A safety encoder reads a tow tractor's steering angle from the steering ring gear, which has 100 steel teeth of module 2.5, each cut 0.12 mm thin, 20 mm wide and running open in grease. This gear sits on the encoder's 10 mm shaft, 157.5 mm from the ring's axis, with a 3 x 3 x 16 mm key and a flat opposite the key; its lower face lies 2 mm above the lower edge of the ring's teeth, and the encoder's body starts 25 mm above that face, with the drive plate 20 mm below it. It drives only the encoder's bearings, at up to 231°/s, but must never slip, and play should cost less than 0.2° of steering angle. 150 a year.

Hardly any torque passes, so strength doesn't matter; a true bore, a positive drive and clean running do. Brass C360 turns and hobs easily, needs no coating and runs well against steel with little grease.

The centre distance gives 26 teeth. Like the ring's, they are cut 0.12 mm thin. Together that is 0.24 mm at a radius of 125 mm, or 0.11° of steering.

A face of 12 mm lies wholly within the ring's 20 mm. Above it, a hub 30 mm across and 9 mm high gives the key more length and room for an M4 set screw clear of the teeth. The gear is 21 mm high in all, 4 mm below the encoder.

The broached keyway drives the shaft. The set screw presses on the flat opposite and only keeps the gear from sliding. But the shaft hangs down from the encoder, and nothing else holds the gear up: if the screw backs out, the gear slides down, and after 14 mm it is out of the ring's teeth and the angle is lost. So the screw is set with medium thread locker.

The model, in build123d:

```python
"""Encoder gear. A key drives it; its set screw only keeps it on the shaft."""

import math
from build123d import *

BACKLASH = 0.12
ENCODER_KEY = (3, 3, 16)
KEY_DEPTHS = {3: (1.8, 1.4), 4: (2.5, 1.8), 5: (3, 2.3), 6: (3.5, 2.8), 8: (4, 3.3), 12: (5, 3.3)}  # in the shaft, in the hub
RING_M = 2.5
STEER_TEETH = 26
ENCODER_SHAFT = 10
SENSOR_GEAR_FACE = 12
SENSOR_GEAR_HUB = (30, 9)
X = Vector(1, 0, 0)
Z = Vector(0, 0, 1)
CUT = Mode.SUBTRACT
ON_END = (Align.CENTER, Align.CENTER, Align.MIN)


def seat(at, way, x=None):
    """A place at a point, with its Z along a direction."""
    return Plane(origin=at, z_dir=way, x_dir=x).location


def polar(r, angle):
    return r * math.cos(math.radians(angle)), r * math.sin(math.radians(angle))


def span(size, mid=0):
    return mid - size / 2, mid + size / 2


def block(xs, ys, zs, mode=Mode.ADD):
    with Locations((min(xs), min(ys), min(zs))):
        Box(*(abs(b - a) for a, b in (xs, ys, zs)), align=Align.MIN, mode=mode)


def rods(spots, way, d, length, mode=Mode.ADD):
    with Locations(*[seat(p, way) for p in spots]):
        Cylinder(d / 2, length, align=ON_END, mode=mode)


def holes(spots, way, d, depth):
    rods(spots, way, d, depth, CUT)


def keyway_top(bore, key):
    return bore / 2 + KEY_DEPTHS[key[0]][1]


def flank(module, teeth, shift=0, helix=0, addendum=1):
    """(radius, half angle of the tooth) from root to tip of a 20 degree involute."""
    lean = math.cos(math.radians(helix))
    pressure = math.atan(math.tan(math.radians(20)) / lean)
    pitch = module * teeth / 2 / lean
    base, root, tip = pitch * math.cos(pressure), pitch + module * (shift - addendum - 0.25), pitch + module * (shift + addendum)
    thick = module * (math.pi / 2 + 2 * shift * math.tan(math.radians(20))) / lean - BACKLASH
    half = lambda r: thick / 2 / pitch + math.tan(pressure) - pressure - math.tan(a := math.acos(min(base / r, 1))) + a
    foot = max(base, root)
    return [(r, half(r)) for r in ([root] if root < base else []) + [foot, (foot + tip) / 2, tip]]


def gear_section(module, teeth, z, helix=0, turn=0):
    """A gear's outline with a tooth on +X."""
    side, step, edges = flank(module, teeth, helix=helix), 2 * math.pi / teeth, []
    for k in range(teeth):
        at = lambda r, a: Vector(*polar(r, math.degrees(k * step + a) + turn), z)
        up, down = [at(r, -a) for r, a in side], [at(r, a) for r, a in side[::-1]]
        edges += [Edge.make_line(*up[:2])] * (len(side) > 3) + [Edge.make_three_point_arc(*up[-3:]), Edge.make_three_point_arc(up[-1], at(side[-1][0], 0), down[0])]
        edges += [Edge.make_three_point_arc(*down[:3])] + [Edge.make_line(*down[-2:])] * (len(side) > 3)
        edges.append(Edge.make_three_point_arc(down[-1], at(side[0][0], step / 2), at(side[0][0], step - side[0][1])))
    return Face(Wire(edges))


SET_SCREW_Z = SENSOR_GEAR_FACE + SENSOR_GEAR_HUB[1] / 2

high = SENSOR_GEAR_FACE + SENSOR_GEAR_HUB[1]
with BuildPart() as p:
    extrude(gear_section(RING_M, STEER_TEETH, 0), SENSOR_GEAR_FACE, dir=Z)
    rods([(0, 0, SENSOR_GEAR_FACE)], Z, *SENSOR_GEAR_HUB)
    holes([(0, 0, 0)], Z, ENCODER_SHAFT, high)
    block((0, keyway_top(ENCODER_SHAFT, ENCODER_KEY)), span(ENCODER_KEY[0]), (0, high), CUT)
    holes([(0, 0, SET_SCREW_Z)], -X, 4, SENSOR_GEAR_HUB[0])

result = p.part
```
